Two identical plates stand at the nose of a quadcopter, hold the camera between them and take hard knocks in a crash. Take the front foot screw at the plate's lower edge as datum, y aft and z up. M2 screws enter the foot at y = 0 and 10.5 and the top at y = 5, where a 1.5 mm roof plate rests at z = 25 with its front edge at y = 1. A soft damper plugs in from the inner side with three studs, each 0.2 mm larger all round than given here, so that its window squeezes it: a five-sided one with corners at (−4.1, 14), (0.5, 8.2), (4.4, 11), (4, 16.2) and (2.5, 17.7); an oval of 7 x 4.8 mm at (9.7, 17.2), slanted −20°; and one of 4.6 x 2.3 mm at (4.5, 4.4), slanted −25°. The plate's mid-plane is 12.75 mm from the aircraft's centre line, and the camera fills the inner 10 mm. Needed: 2,000 a year.

All three screws enter the plate's edge, so it needs a material that holds a thread in a thin section. I choose 7075 aluminium, 4 mm thick, which leaves 1 mm on each side of an M2 thread and room for the damper's pad beside the camera. The threads are 4.2 mm deep.

The profile is milled with its windows, then the plate is turned over and faced, and the foot and top are drilled and tapped. It is symmetrical through its thickness, so one part fits both sides.

Three windows take the damper's studs, and two more save weight. The front rises 1.5 mm above the roof's seat, level with the roof's top face, and so shields its front edge in a crash. Front and back edges have 0.7 mm bevels. The foot and the seat stay square for full contact.

The model, in FreeCAD:

```python
"""Camera plate. The datum, the front foot screw, lies at y = -51.5 here; z = 0 is the foot and x = 0 the mid-plane."""

import math
import FreeCAD as App
import Part
from FreeCAD import Vector

PLATE_T = 1.5
ARM_T = 3.5
FOOT_H = 3.5
BAY_H = 20
Z_ARM = FOOT_H
Z_MIDDLE = Z_ARM + ARM_T
Z_DECK = Z_MIDDLE + PLATE_T
Z_TOP = Z_DECK + BAY_H
M2, M2_PITCH = 2, 0.4
M2_CORE = M2 - M2_PITCH
CAGE_FRONT_Y = -51.5
CAGE_REAR_Y = -41
CAGE_TOP_Y = -46.5
CHEEK_T, CHEEK_BEVEL, CHEEK_THREAD = 4, 0.7, 4.2
CHEEK_H = Z_TOP - Z_ARM
CHEEK_R, CHEEK_WINDOW_R = 2, 1.1
CHEEK_FRONT = [(-54.5, 0), (-60.5, 7.3), (-60.5, 16.7), (-54.5, CHEEK_H + PLATE_T), (-53, CHEEK_H + PLATE_T)]
CHEEK_STEP = (-51.5, CHEEK_H)
CHEEK_BACK = [(-32, CHEEK_H), (-32, 21.5), (-34, 17), (-40.8, 9), (-38, 5.5), (-38, 0)]
CHEEK_WINDOWS = [
    [(-58.2, 8), (-54.6, 3.6), (-52.7, 7.8), (-58.2, 16.4)],
    [(-57.8, 16.5), (-54.8, 15.7), (-49.5, 19), (-49.5, 22.6), (-53.4, 23.4)],
]
SCREW_STUD = [(-55.6, 14), (-51, 8.2), (-47.1, 11), (-47.5, 16.2), (-49, 17.7)]
OVAL_STUD = ((-41.8, 17.2), 7, 4.8, -20)  # centre, length, width, slant
LOW_STUD = ((-47, 4.4), 4.6, 2.3, -25)


def rounded(points, radius, soft_corners):
    """A polygon with rounded corners, as thick as the plate."""
    corners = [Vector(-CHEEK_T / 2, y, z) for y, z in points]
    face = Part.Face(Part.makePolygon(corners + corners[:1]))
    solid = face.extrude(Vector(CHEEK_T, 0, 0))
    middles = [Vector(0, y, z) for y, z in soft_corners]
    edges = [e for e in solid.Edges if any(e.CenterOfMass.distanceToPoint(m) < 0.01 for m in middles)]
    return solid.makeFillet(radius, edges)


def oval(centre, length, width, slant):
    angle = math.radians(slant)
    along = Vector(0, math.cos(angle), math.sin(angle))
    across = Vector(0, -math.sin(angle), math.cos(angle)) * (width / 2)
    middle = Vector(-CHEEK_T / 2, *centre)
    reach = along * ((length - width) / 2)
    tip = along * (length / 2)
    a, b = middle - reach - across, middle + reach - across
    c, d = middle + reach + across, middle - reach + across
    wire = Part.Wire([
        Part.LineSegment(a, b).toShape(),
        Part.Arc(b, middle + tip, c).toShape(),
        Part.LineSegment(c, d).toShape(),
        Part.Arc(d, middle - tip, a).toShape(),
    ])
    return Part.Face(wire).extrude(Vector(CHEEK_T, 0, 0))


def cheek_outline():
    soft_corners = [CHEEK_STEP, *CHEEK_BACK[1:-1]]
    return rounded([*CHEEK_FRONT, CHEEK_STEP, *CHEEK_BACK], CHEEK_R, soft_corners)


def cheek_openings():
    return [*(rounded(w, CHEEK_WINDOW_R, w) for w in [*CHEEK_WINDOWS, SCREW_STUD]), oval(*OVAL_STUD), oval(*LOW_STUD)]


def is_bevelled(edge):
    """The front and back edges of a camera plate are bevelled; its foot and the top plate's seat stay square."""
    middle = edge.CenterOfMass
    return middle.z > 0.01 and not (middle.y > CHEEK_FRONT[-1][0] and middle.z > CHEEK_H - 0.01)


cheek = cheek_outline()
side_edges = [e for e in cheek.Edges if abs(abs(e.CenterOfMass.x) - CHEEK_T / 2) < 0.01]
cheek = cheek.makeChamfer(CHEEK_BEVEL, [e for e in side_edges if is_bevelled(e)])
for opening in cheek_openings():
    cheek = cheek.cut(opening)
for y, z, direction in [(CAGE_FRONT_Y, 0, 1), (CAGE_REAR_Y, 0, 1), (CAGE_TOP_Y, CHEEK_H, -1)]:
    start, axis = Vector(0, y, z), Vector(0, 0, direction)
    cheek = cheek.cut(Part.makeCylinder(M2 / 2, CHEEK_THREAD, start, axis))
    cheek = cheek.cut(Part.makeCylinder(M2_CORE / 2, CHEEK_THREAD + 2 * M2_PITCH, start, axis))

result = cheek.removeSplitter()
Part.show(result)
```
